- This rod makes a toy robot's right arm swing against its right leg.
- Datum: centre of the lower pin; x outward to the robot's right, y back, z up.
- Lower pin: along x, on a hip crank of 8.5 mm radius that swings 14° each way.
- Upper pin: at x 18.7, y 16.3, z 59.5 with the legs straight. Its axis rises outward by 20°, on a shoulder crank of 7.8 mm radius.
- Both pins are shoulder screws, 3.2 mm across and 2.4 mm long, with 5.6 mm heads.
- A battery tray fills the space inward of x = 9.3, behind y = 8.9 and above z = 23.6.
- Load: 5 N, push or pull; a clutch slips above that.
- Indoor toy, no lubrication after assembly.
- Needed: 100,000 a year.

A straight bar between these pins would run into the tray. The rod therefore bows 2.4 mm forward on its way up, and runs a little further outward beside the tray.

Acetal runs on steel without grease. The section is 4 mm wide and about 2 mm thick square to its slope. Over 64 mm it buckles near π² × 2600 × 2.8 / 64² = 18 N, three times the load.

Both eyes are 2.2 mm thick on 2.4 mm shoulders, which leaves 0.2 mm of end play, and their bores are 3.35 mm. That play lets the rod lean a little as the two cranks swing in different planes.

The upper eye stands square to its leaning pin. A straight bore there would lock in a mould that opens sideways, so it flares by 22° both ways from a narrow waist. The parting follows the cranked middle and that waist, and no slide is needed.

The model, in OpenSCAD:

```openscad
/*
Right arm rod, drawn as the left one and mirrored at the end.

The origin is the lower eye's centre. x points to the robot's left, so outward is -x in the finished part.
z runs up the rod as seen from the side, and so leans back by 15.3° from the brief's z; y leans with it.
*/

$fn = 96;

FAR = 45;  // a length that reaches well past the rod
HIP_Z = 144;
SHOULDER_X = 32;
SHOULDER_Z = 206.5;
SHOULDER_RISE = 20;
ROD_X = 5;
ROD_R = 8.5;
ROD_THICK = 2.2;
ROD_WIDE = 4;
ROD_EYE_D = 6.4;
ROD_BOW = 2.4;  // the rod bows forward and outward round the cell tray
ROD_KNEES = [[0, 7.5], [11.5, 35]];
ROD_PIN_D = 3.2;
ROD_HEAD_D = 5.6;
CRANK_R = 7.8;
CRANK_EYE = -8.8;

// Where the rod meets the left shoulder crank
crank_eye = [
    SHOULDER_X + CRANK_EYE * cos(SHOULDER_RISE),
    CRANK_R,
    SHOULDER_Z + CRANK_EYE * sin(SHOULDER_RISE)
];
hip_eye = [ROD_X, -ROD_R, HIP_Z];

ROD_SPAN = crank_eye - hip_eye;
ROD_TILT = atan2(ROD_SPAN[1], ROD_SPAN[2]);
ROD_LENGTH = norm([ROD_SPAN[1], ROD_SPAN[2]]);
ROD_OFFSET = ROD_SPAN[0];
ROD_LEAN = tan(SHOULDER_RISE);
ROD_LINE = [  // its middle, seen from the front
    [0, -FAR],
    ROD_KNEES[0],
    ROD_KNEES[1],
    for (h = [-5, FAR]) [ROD_OFFSET - h * ROD_LEAN, ROD_LENGTH + h]
];

half = ROD_THICK / 2;
bore = ROD_PIN_D + 0.15;
side = [
    [0, 0],
    [0, ROD_KNEES[0][1]],
    [-ROD_BOW, ROD_KNEES[1][1]],
    [0, ROD_LENGTH - 2.5]
];

// A strip of even width along a line of points
module band(line, wide) {
    polygon(concat(
        [for (p = line) [p[0] + wide / 2, p[1]]],
        [for (k = [len(line) - 1 : -1 : 0]) [line[k][0] - wide / 2, line[k][1]]]
    ));
}

// The upper eye's place, which stands square to the shoulder's axis
module rod_top() {
    translate([ROD_OFFSET, 0, ROD_LENGTH])
        rotate([ROD_TILT, 0, 0])
            rotate([0, 90 - SHOULDER_RISE, 0])
                children();
}

module strip() {
    intersection() {
        translate([-2, 0, 0])
            rotate([90, 0, 90])
                linear_extrude(ROD_OFFSET + 7)
                    band(side, ROD_WIDE);
        rotate([90, 0, 0])
            linear_extrude(18, center = true)
                band(ROD_LINE, ROD_THICK);
    }
}

module lower_eye() {
    rotate([0, 90, 0])
        cylinder(d = ROD_EYE_D, h = ROD_THICK, center = true);
}

module upper_eye() {
    intersection() {
        translate([0, 0, ROD_LENGTH])
            rotate([0, 90, 0])
                cylinder(d = ROD_EYE_D + 0.4, h = FAR);
        rod_top()
            cylinder(d = 12, h = ROD_THICK, center = true);
    }
}

// A bore flared both ways, to leave its mould
module flared_bore() {
    reach = half + 0.2;
    mouth = bore / 2 + reach * tan(SHOULDER_RISE + 2);
    rotate_extrude()
        polygon([[0, -reach], [mouth, -reach], [bore / 2, 0], [mouth, reach], [0, reach]]);
}

module arm_rod() {
    difference() {
        union() {
            difference() {
                strip();
                rod_top()
                    cylinder(d = ROD_HEAD_D + 0.2, h = 6, center = true);
            }
            lower_eye();
            upper_eye();
        }
        rotate([0, 90, 0])
            cylinder(d = bore, h = 6, center = true);
        rod_top()
            flared_bore();
    }
}

mirror([1, 0, 0])
    arm_rod();
```
